- Fixes a bare motor controller to the top of a quadcopter's arm.
- Arm: flat plastic, 12 mm wide.
- Controller: a board 30 × 17 mm, centred on the arm, its length along it. Its underside lies 3 mm above the arm.
- Parts up to 1.6 mm high stand on that underside.
- Wire joints come through the board in two rows, at least 13 mm either side of its middle, in holes up to 2 mm wide. They must stay clear.
- The board reaches about 80 °C, shakes with the motor, and has to come off for repair.
- 200 a year.

A hard spacer would touch only the tallest parts under the board. Foam that sticks on both sides sinks in around them and grips a larger area, and it can be peeled or cut away for a repair.

The pad is 3 mm thick to fill the gap, which leaves 1.4 mm of foam under the tallest part. It is 10 mm wide, so it stays 1 mm inside each edge of the arm. At 22 mm long it ends 1 mm short of the wire holes at both ends.

It is laser cut from adhesive foam, which needs no tool for 200 a year. The foam must be soft, and rated with its adhesive for at least 100 °C in steady use: common polyethylene foam tape is at its limit near the board's 80 °C and could let go in flight. It must not be PVC foam, which gives off hydrogen chloride under the laser. The corners have a 1 mm radius.

The part in FreeCAD (millimetres):

```python
"""Controller pad."""

import FreeCAD as App
import Part
from FreeCAD import Vector

CUSHION = (22, 10, 3)


def make_pad(length, width, thickness):
    pad = Part.makeBox(length, width, thickness, Vector(-length / 2, -width / 2, 0))
    corners = [
        e for e in pad.Edges
        if abs(e.Vertexes[0].Z - e.Vertexes[-1].Z) > thickness / 2
    ]
    return pad.makeFillet(1, corners)


result = make_pad(*CUSHION)
Part.show(result)
```
